We need 120 a year of the cross frame that ties both wing roots of a drone to its body. It stands at x = 408; y counts from the middle and z from the body's datum. The shells' inner faces lie at z = -65 in the middle, 46 and -43 at y = 97, 27 and -27 at y = 138, and 21 and -20 at y = 199. It ends at metal root plates whose inner faces are at y = 199.35 on each side. Two lengthwise frames, with outer faces at y = 53.5, and a floor with its underside at z = -47 are lowered in from above. A hatch ledge reaches out to y = 82 above them. A 22 mm wing-tube sleeve crosses behind, centred at x = 425. Each wing lifts with up to 136 N, shared with the sleeves.

Everything in the body's middle comes from above, so the frame is a cradle: open at the top, and in one piece from root to root. The wing tubes take the bending across the body. This plate keeps the roots square and the shells in shape, for which 3 mm plywood, cut by laser, is enough.

The opening is 107.2 mm wide, 0.1 mm more than the lengthwise frames on each side, and its bottom supports the floor. About 18 mm of wood passes underneath in the middle, and 13 mm below the opening's corners, where the belly rises. Above z = 24 the opening widens to 85 mm each side, which clears the hatch ledge by 3 mm.

Two windows in each arm save weight, with 10 mm of wood between them. The plate's rear face is 4.5 mm ahead of the sleeve, so neither needs a notch for the other.

CAD program (CadQuery, mm):

```python
"""Main frame. The finished plate lies flat: its x is the brief's y, its y is the brief's z, and the middle of its thickness (z = 0) stands at the brief's x = 408."""

import math
import cadquery as cq

SIDES = (-1, 1)
GLUE, RIM = 0.1, 0.08  # bond line, and half of it where two half shells meet
PLY = 3
ROOT_Y, SEAM = 205, 0.5
ROOT_LEAD, ROOT_BACK, SWEEP = 190, 650, 28.6
DROOP, DROOP_FROM, DROOP_RUN = 20, 150, 225  # the nose hangs below the chord plane
STATIONS = (0, 0.02, 0.08, 0.18, 0.30, 0.44, 0.56, 0.66, 0.75, 0.84, 0.93, 0.99)
FOIL_TOP = (0.6, 1.8, 4.0, 5.7, 6.1, 5.0, 3.4, 1.7, 0, 0, 0, 0)  # per cent of the chord, with a reflexed tail
FOIL_BOTTOM = (0.6, 1.6, 3.0, 4.1, 4.5, 4.4, 4.1, 3.7, 3.2, 2.2, 1.0, 0.15)
BODY_LINES = (  # y, leading edge, trailing edge, heights of the back, depths of the belly
    (0, -78, 775, (8, 41, 71, 88, 95, 96, 89, 80, 68, 57, 49, 40), (17, 34, 48, 60, 67, 69, 66, 62, 53, 45, 43, 38)),
    (17, -75, 775, (8, 41, 70, 87, 94, 95, 88, 78, 66, 55, 46, 37), (17, 34, 48, 60, 67, 69, 66, 61, 53, 44, 41, 35)),
    (33, -69, 766, (9, 40, 68, 85, 91, 92, 85, 76, 64, 51, 39, 26), (17, 34, 48, 59, 66, 68, 65, 60, 52, 42, 36, 26)),
    (47, -60, 724, (11, 39, 65, 80, 87, 88, 82, 73, 61, 44, 26, 9), (17, 33, 47, 58, 65, 66, 63, 60, 53, 41, 27, 10)),
    (62, -48, 704, (13, 38, 60, 74, 81, 82, 75, 66, 51, 29, 8, 0), (17, 32, 45, 55, 62, 64, 61, 57, 50, 35, 15, 1)),
    (80, -28, 692, (14, 35, 53, 65, 72, 72, 64, 53, 36, 14, 1, 0), (17, 30, 42, 52, 58, 59, 55, 50, 41, 25, 8, 1)),
    (97, 20, 684, (13, 29, 43, 55, 61, 59, 49, 37, 20, 4, 0, 0), (15, 27, 37, 47, 52, 50, 45, 39, 30, 16, 6, 1)),
    (114, 93, 676, (10, 21, 33, 44, 49, 44, 34, 23, 8, 0, 0, 0), (11, 20, 31, 39, 42, 39, 34, 28, 21, 12, 5, 1)),
    (136, 146, 667, (6, 14, 25, 35, 38, 32, 23, 14, 2, 0, 0, 0), (6, 13, 22, 29, 31, 28, 25, 21, 17, 11, 5, 1)),
    (168, 169, 656, (3, 9, 20, 28, 30, 25, 17, 9, 0, 0, 0, 0), (3, 8, 15, 21, 23, 22, 20, 18, 16, 11, 5, 1)))
HATCH_W = 148
LEDGE = 8
FRAME_Y = 52
FRAME_TOP = 24
FLOOR_Z = -47
MAIN_FRAME_X = 408
DOUBLER_T = 2.5
BODY_RIB_Y = ROOT_Y - (PLY + GLUE) / 2


def tan(degrees):
    return math.tan(math.radians(degrees))


def steps(a, b, count):
    return [a + (b - a) * k / count for k in range(count + 1)]


def fair(points, t):
    """The point at t (0 to 1) of the cubic B-spline that these control points draw."""
    spans = len(points) - 3
    k = min(int(t * spans), spans - 1)
    knots = [min(max(k + i - 3, 0), spans) / spans for i in range(8)]
    p = list(points[k:k + 4])
    for r in (1, 2, 3):
        for j in range(3, r - 1, -1):
            f = (t - knots[j]) / (knots[j + 4 - r] - knots[j])
            p[j] = [a + (b - a) * f for a, b in zip(p[j - 1], p[j])]
    return p[3]


def reach(points, axis, value):
    """Where along that curve a coordinate has this value."""
    line, low, high = [(p[axis],) for p in points], 0, 1
    rising = fair(line, low) < fair(line, high)
    for _ in range(22):
        middle = (low + high) / 2
        low, high = (middle, high) if (fair(line, middle)[0] < value) == rising else (low, middle)
    return low


def droop(x):
    return -DROOP * (max(DROOP_FROM - x, 0) / DROOP_RUN) ** 2


class Mould:
    """The inside face of one half shell. Its rows of control points follow each other along y; up is 1 or -1."""

    def __init__(self, net, up):
        self.net, self.up = net, up

    def row(self, v):
        return [fair(column, v) for column in zip(*self.net)]

    def frame(self, v, u):
        row = self.row(v)
        at = cq.Vector(*fair(row, u))
        aside = cq.Vector(*fair(self.row(v + 1e-5), u))
        ahead = cq.Vector(*fair(row, u + 1e-5))
        way = (aside - at).normalized()
        return at, (ahead - at).normalized().cross(way).normalized() * self.up

    def find(self, x, y):
        v = reach([row[0] for row in self.net], 1, y)
        return v, reach(self.row(v), 0, x)

    def height(self, x, y, offset=0):
        at, normal = self.frame(*self.find(x, y))
        return at.z + offset / normal.z + droop(x)


def lead(y):
    return ROOT_LEAD + (y - ROOT_Y) * tan(SWEEP)


def foil_row(y, front, back, heights, up):
    return [(front + s * (back - front), y, up * (h + RIM)) for s, h in zip((0, *STATIONS, 1), (0, *heights, 0))]


def wing_row(y, back, up):
    return foil_row(y, lead(y), back, [h * (back - lead(y)) / 100 for h in (FOIL_TOP if up > 0 else FOIL_BOTTOM)], up)


def body_net(up):
    half = [foil_row(y, front, back, top if up > 0 else bottom, up) for y, front, back, top, bottom in BODY_LINES]
    half.append(wing_row(ROOT_Y - SEAM / 2, ROOT_BACK, up))
    return [[(x, -y, z) for x, y, z in row] for row in half[:0:-1]] + half


BACK, BELLY = (Mould(body_net(up), up) for up in (1, -1))
BEDDING = 1.3 * GLUE  # against a formed skin


def fitted(x, half, thickness, count=40):
    """Upper and lower edge of a plate that stands across the body between its two skins."""
    runs = [half * (2 * (t - 0.1 * math.sin(2 * math.pi * t)) - 1) for t in steps(0, 1, count)]

    def edge(skin, pick):
        return [(y, pick(skin.height(x + s * thickness / 2, y, -BEDDING) for s in SIDES)) for y in runs]

    return edge(BACK, min), edge(BELLY, max)


def patch(x0, x1, y0, y1, radius=0):
    block = cq.Workplane("XY", origin=((x0 + x1) / 2, (y0 + y1) / 2, 0)).box(abs(x1 - x0), abs(y1 - y0), 2 * PLY)
    return block.edges("|Z").fillet(radius) if radius else block


SOCKET_Y = BODY_RIB_Y - PLY / 2 - GLUE


def bulkhead(x, half):
    upper, lower = fitted(x, half, PLY)
    return (
        cq.Workplane("XY")
        .spline(upper)
        .lineTo(*lower[-1])
        .spline(lower[::-1])
        .close()
        .extrude(PLY / 2, both=True)
    )


def cradle():
    """The open middle of a bulkhead: the side frames and the floor drop into it, and it clears the hatch's ledge."""
    return [
        patch(-FRAME_Y - PLY / 2 - GLUE, FRAME_Y + PLY / 2 + GLUE, FLOOR_Z - GLUE / 2, 150),
        patch(-HATCH_W / 2 - LEDGE - 3, HATCH_W / 2 + LEDGE + 3, FRAME_TOP, 150, 8),
    ]


board = bulkhead(MAIN_FRAME_X, SOCKET_Y - DOUBLER_T - GLUE)
cuts = [*cradle(), *[patch(s * a, s * b, z, 12, 7) for s in SIDES for a, b, z in ((66, 116, -24), (126, 188, -10))]]
for cut in cuts:
    board = board.cut(cut)

result = board
```
